- Fixed track for two sprung friction pads that steady a hand-turned arm on its column.
- Datum: the flat top of the column head, on its axis. The head is 159 mm across and has six M6 threads, 13 mm deep, on a 66 mm radius, the first at 25°.
- A 110 mm shaft seal sits in the head, 2 mm below that face. The shaft through it is 85 mm across and turns.
- The pads are 13.8 mm across and centred 178 mm from the axis. Each presses down with about 90 N.
- The pads' holders sweep past 11 mm above the datum, and a turning plate at 18 mm. The hoist sweeps everything beyond a radius of 210 mm.
- Bare rubbing surface just above head height, in an indoor hall.
- 120 a year.

The track has to stay bare, so paint or zinc would soon be rubbed off. Stainless plate needs neither and doesn't rust between shifts.

A diameter of 400 mm carries the pads with 15 mm of track outside them, and stays 10 mm inside the hoist's sweep. At 8 mm thick the disc leaves 3 mm below the pad holders. It is also stiff enough: a 100 mm wide strip standing out from the head would bend less than 0.05 mm under one pad.

The 100 mm bore clears the shaft by 7.5 mm all round, yet covers the rim of the seal, so the seal cannot work its way out.

The disc is laser-cut flat. Six 6.6 mm holes, drilled in a jig, take the M6 screws, whose heads end 4 mm under the turning plate.

The part in CadQuery (millimetres):

```python
"""Brake disc."""

import cadquery as cq

CLEAR = {3: 3.4, 4: 4.5, 5: 5.5, 6: 6.6, 8: 9, 10: 11, 12: 13.5, 16: 17.5}  # ISO 273 medium

DISC_D, DISC_T, DISC_BORE, DISC_BOLT_R = 400, 8, 100, 66

result = (
    cq.Workplane("XY")
    .circle(DISC_D / 2)
    .circle(DISC_BORE / 2)
    .extrude(DISC_T)
    .faces(">Z")
    .workplane(origin=(0, 0, DISC_T))
    .polarArray(DISC_BOLT_R, 25, 360, 6)
    .hole(CLEAR[6])
)
```
